Two blocks in the nose of a pool cleaner trim it under water, and each must displace at least 0.14 litre at a depth of 3 m without soaking up water over the years. Each stands on a level seat with two upright pegs, 14 mm high and tapering from 4.5 mm across at the seat to 4 at the tip, 19 mm to either side of its middle; from that middle there are 23 mm to the chassis wall behind, 30 mm to the cover ahead and 38 mm to each side, and overhead a sloping rib passes 69 mm above the seat at 29 mm outboard, lower farther out. Once the deck is on, nothing can lift off the pegs; 40,000 are needed a year.

Closed-cell foam gives the most lift for its weight and can't flood as a hollow shell would if it cracked. I foam each block to shape in a shut mould, which leaves a skin and needs no cutting.

The room sets the size: 62 × 42 mm at the foot and 68 mm high. Sides that lean in by 2° let it out of the mould and also take its top away from the sloping rib. After the taper about 0.16 litre is left, against the 0.14 asked for. That is in air; 3 m of water squeezes the foam from all sides with 0.03 MPa. The foam must therefore bear at least 0.2 MPa at 10% compression, a modulus of about 2 MPa: the block then loses at most 3 × 0.03 / 2 = 4.5% and keeps 0.15 litre, with a little left for creep. A soft packing foam won't do.

Two blind holes, 16 mm deep and narrowing from 4 mm at the mouth to 3.4, push over the pegs with 2 mm to spare at the end. They taper as the pegs do and are 0.5 mm tighter all the way, which gives the grip. They only have to hold the block until the deck goes on, so there is no glue and no screw. The upright edges have a 6 mm radius and the top edge 3 mm. The block is symmetrical, so it fits left and right and either way round.

The model, in build123d:

```python
"""Float."""

import math
from build123d import *

SIDES = (1, -1)
X, Y, Z = Vector(1, 0, 0), Vector(0, 1, 0), Vector(0, 0, 1)
FLOAT = (62, 42, 68)
FLOAT_PEG = 19
PEG_D, PEG_L = 4, 14


def frame_at(at, way, across=None):
    """A plane at a point, with its z along way."""
    return Plane(origin=at, z_dir=way, x_dir=across or (Y if abs(Vector(way).normalized().X) > 0.9 else X))


def outline(points):
    """A flat face through points (u, v), or (u, v, corner radius)."""
    area = sum(a[0] * b[1] - b[0] * a[1] for a, b in zip(points, [*points[1:], points[0]]))
    with BuildSketch() as sketch:
        Polygon(*[p[:2] for p in (points if area > 0 else points[::-1])], align=None)
        for u, v, *radius in points:
            if radius:
                fillet(sketch.vertices().sort_by_distance((u, v, 0))[0], radius[0])
    return sketch.face()


def oblong(u0, u1, v0, v1, *radius):
    return [(u0, v0, *radius), (u1, v0, *radius), (u1, v1, *radius), (u0, v1, *radius)]


def pad(shape, start, end, axis="z", draft=0, mode=Mode.ADD):
    """Extrudes an outline or sketch along an axis; with draft it narrows toward the end."""
    plane, sign = {"x": (Plane.YZ, 1), "y": (Plane.XZ, -1), "z": (Plane.XY, 1)}[axis]
    way = plane.z_dir * math.copysign(1, sign * (end - start))
    faces = [plane.offset(sign * start) * f for f in (outline(shape) if isinstance(shape, list) else shape).faces()]
    extrude([f if f.normal_at().dot(way) > 0 else -f for f in faces], abs(end - start), taper=draft, mode=mode)


def rod(at, way, d, length, draft=0, mode=Mode.ADD):
    """A round pin from a point along a way; with draft it narrows, with negative draft it widens."""
    with Locations(frame_at(at, way)):
        if draft:
            Cone(d / 2, d / 2 - length * math.tan(math.radians(draft)), length, align=(Align.CENTER, Align.CENTER, Align.MIN), mode=mode)
        else:
            Cylinder(d / 2, length, align=(Align.CENTER, Align.CENTER, Align.MIN), mode=mode)


def hole(at, way, d, length, draft=0):
    rod(at, way, d, length, draft, Mode.SUBTRACT)


w, d, h = FLOAT
with BuildPart() as block:
    pad(oblong(-w / 2, w / 2, -d / 2, d / 2, 6), 0, h, draft=2)
    fillet(block.edges().group_by(Axis.Z)[-1], 3)
    for e in SIDES:
        hole((e * FLOAT_PEG, 0, 0), Z, PEG_D, PEG_L + 2, 1)

result = block.part
```
